- Keeps a voltmeter module dry at 600 m, where the sea presses with 6 N/mm². 20 a year.
- Module: 55.8 mm across, 110 mm long, packed in 1.5 mm of soft foam round it and a 4 mm pad behind.
- Datum: the open end. A lid closes it with a spigot and O-ring for a 58 mm bore, 9 mm deep, and four M4 screws on a 69 mm circle.
- It lies on a flat aluminium rail, 52 mm wide. M5 screws come up through the rail 135 and 185 mm behind the open end.
- It stays in the sea for days at a time and is knocked about on deck.

Aluminium would be thinner but needs anodising and an anode. Acetal needs neither, turns quickly from bar and can take the pressure if the wall is thick.

With 80 mm outside and a 58 mm bore the wall is 11 mm, and the highest stress, at the bore, is 2 x 6 x 40² / (40² - 29²) = 25 N/mm². Plastic gives under that: I reckon the bore shrinks by 0.45 mm, and 0.9 mm with creep. The module has 2.2 mm of play, filled with foam, so it isn't squeezed.

The bore is 122 mm deep; spigot, module and pad add up to 123, which presses the pad by 1 mm. Behind it the bar stays solid for 78 mm. Both rail screws go in there, into holes 12 mm deep, and so never come near the dry space. The M4 threads sit in the middle of the wall. The back edge has a 6 mm bevel.

A plain round body doesn't sit firmly: it touches the flat rail along a line, and both screws stand on that line. A knock of 300 N at half its height turns it with 12 N m, and two stainless M5 screws bend for good at about 7. So the solid end has a flat milled underneath, 2 mm deep and so 25 mm wide. Between it and the rail lies a strip of 2 mm acetal, 25 x 72 mm, with a 5.5 mm hole for each screw. The same knock then tips the housing over the strip's edge, 12.5 mm from the screws, and pulls each with 12 / 0.0125 / 2 = 480 N. The M5 x 20 screws still have 10 mm of thread in the housing, which holds several times that. The height stays the same, and the wall round the module isn't touched.

The model, in CadQuery:

```python
"""Readout housing. Z runs along its axis to the open end, which is at z = 50; the rail lies toward -Y."""

import cadquery as cq

READOUT_D, READOUT_BORE, READOUT_ROOM, READOUT_X, READOUT_PCD, READOUT_SCREWS = 80, 58, 122, (-150, 50), 69, (-135, -85)
SEAT = 2  # depth of the flat under the solid end, and thickness of the acetal strip between it and the rail

start, end = READOUT_X
housing = (
    cq.Workplane("XY", origin=(0, 0, start))
    .circle(READOUT_D / 2)
    .extrude(end - start)
    .faces("<Z").chamfer(6)
    .faces(">Z").chamfer(0.5)
    .faces(">Z").workplane(origin=(0, 0, end))
    .hole(READOUT_BORE, READOUT_ROOM)
    .faces(">Z").edges(cq.selectors.RadiusNthSelector(0)).chamfer(0.8)
    .faces(">Z").workplane(origin=(0, 0, end))
    .polarArray(READOUT_PCD / 2, 45, 360, 4)
    .hole(4, 12)
)

# the flat ends where the bore does
flat = cq.Workplane("XY", origin=(0, -READOUT_D / 2, start)).box(
    READOUT_D, 2 * SEAT, end - READOUT_ROOM - start, centered=(True, True, False)
)
screws = (
    cq.Workplane("XZ", origin=(0, SEAT - READOUT_D / 2, 0))
    .pushPoints([(0, x) for x in READOUT_SCREWS])
    .circle(5 / 2)
    .extrude(-12)
)

result = housing.cut(flat).cut(screws)
```
